A welded box beam joins the two legs on each side of a lifting gantry and rises with them. This part is one of the box's two upright sides.
- The box runs between two end plates, 3,939 mm apart.
- M24 bolts pass through the end plates, in rows 290 mm above and below the beam's middle and 45 mm outside this part's outer face; a spanner must reach them.
- Top and bottom plates, 484 x 7.9 mm, fit between the two sides.
- Two tubes for fork tines cross the box at mid-height, 520 mm to each side of its centre. They measure 280 x 140 mm outside, with 10 mm corners, and are welded in.
- Braking with the legs raised puts up to 265 kN m into each end of the box, both turning the same way, so each side carries 67 kN of shear.
- Make 20 a year.

Depth gives a box its stiffness, and the bolts limit the depth. At 470 mm the bolt centres stand 55 mm beyond the box, which leaves room for a spanner round a 36 mm head.

I choose 7.9 mm S355 plate. With the top and bottom plates the box then has a section modulus of 2.33 million mm³, and 265 kN m gives 114 MPa at its ends.

The fork openings are the other place to check. Above and below each, 163 mm of plate remains. Half the shear, 33.5 kN, acting over half the opening's 284 mm, bends each strip with 4.8 kN m: 135 MPa, before the welded tube helps.

The plate is cut in one piece, 3,939 mm long. A tube can be 1 to 2 mm over its nominal size, and then won't go into an opening of 280 x 140 mm. Both openings therefore measure 284 x 144 mm, 2 mm clear all round, with a corner radius of 10 mm; the weld fills the gap. With that room the tubes don't line up the two sides, so these are set by their ends and lower edges while the box is welded.

The model, in build123d:

```python
"""Tie web."""

from build123d import *

T5 = 4.76
T8 = 7.94
T25 = 25.4
BOTH = (-1, 1)
WHEELBASE = 5050
LEG = 720
RIB = (140, 12)
TIE_H = 470
TIE_SEAT_U = LEG / 2 + RIB[0]
TIE_L = WHEELBASE - 2 * (TIE_SEAT_U + 2 * T25 + T5)
FORK_X = 520
TIE_POCKET = (280, 140)
POCKET_WALL = 5
WELD_PLAY = 2  # room on each side, for a tube over its nominal size


def windows(points, size, radius):
    with Locations(*points):
        RectangleRounded(*size, radius, mode=Mode.SUBTRACT)


with BuildPart() as part:
    with BuildSketch():
        Rectangle(TIE_L, TIE_H)
        windows([(s * FORK_X, 0) for s in BOTH], [side + 2 * WELD_PLAY for side in TIE_POCKET], 2 * POCKET_WALL)
    extrude(amount=T8 / 2, both=True)

result = part.part
```
